Four of these per aircraft, 480 a year, join a quadcopter's body to its motors. Distances run outward from the aircraft's centre.

The body's socket has a 16.1 mm bore from a shoulder at 26.5 to its mouth at 53. The motor mount has the same bore, from its mouth at 133 to a shoulder at 161.5. A vertical 4 mm pin crosses each joint, at 41 and 147; the pins alone must set the position along the axis and hold the motor upright.

A plastic bush closes each end. It has a 1 mm flange, a 13.8 mm barrel and, on top, a key 2.8 mm wide and 1.5 mm long that stops it turning. Two supply wires and a signal lead pass through the bushes.

The motor pulls up with 15 N at 185. Keep the arm light.

Stock tube of aluminium 6061-T6, 16 x 1 mm, fits both bores and the bushes, and weighs 17 g. It needs sawing, drilling, reaming and two notches.

The length is 132 mm, from 28 to 160. That leaves 0.5 mm between each bush's flange and its shoulder, so neither end bottoms before the pins are in.

Both 4 mm holes, 13 mm from the ends, are reamed in one set-up with the notches. Any twist between them would tilt the motor. Each notch is 3 mm wide and 3 mm deep, on top, and takes the bush's key.

At the body's mouth, 15 x 132 = 1,980 N mm on 166 mm³ gives 12 MPa. The holes cut the top and bottom fibres, where bending is highest. Even if the full 2,160 N mm reached the inner one, its 110 mm³ would see 20 MPa, far below the alloy's yield of about 276.

The part in CadQuery (millimetres):

```python
"""Arm tube. The origin is the middle of its inner end, 28 mm from the aircraft's centre; +x points outward, +z up."""

import cadquery as cq

TUBE_D, TUBE_WALL, TUBE_FROM, TUBE_TO = 16, 1, 28, 160
BUSH_KEY = 3
PIN_INSET = 13
TUBE_BOLT_R, MOUNT_BOLT_R = TUBE_FROM + PIN_INSET, TUBE_TO - PIN_INSET
PIN_HOLE = 4
TUBE_HOLES = [r - TUBE_FROM for r in (TUBE_BOLT_R, MOUNT_BOLT_R)]
TUBE_L = TUBE_TO - TUBE_FROM

tube = cq.Workplane("YZ").circle(TUBE_D / 2).circle(TUBE_D / 2 - TUBE_WALL).extrude(TUBE_L)

pin_holes = (
    cq.Workplane("XY")
    .pushPoints([(x, 0) for x in TUBE_HOLES])
    .circle(PIN_HOLE / 2)
    .extrude(TUBE_D, both=True)
)

# notches for the bushes' keys
notches = (
    cq.Workplane("XY")
    .pushPoints([(0, 0), (TUBE_L, 0)])
    .slot2D(2 * BUSH_KEY, BUSH_KEY)
    .extrude(TUBE_D)
)

result = tube.cut(pin_holes).cut(notches)
```
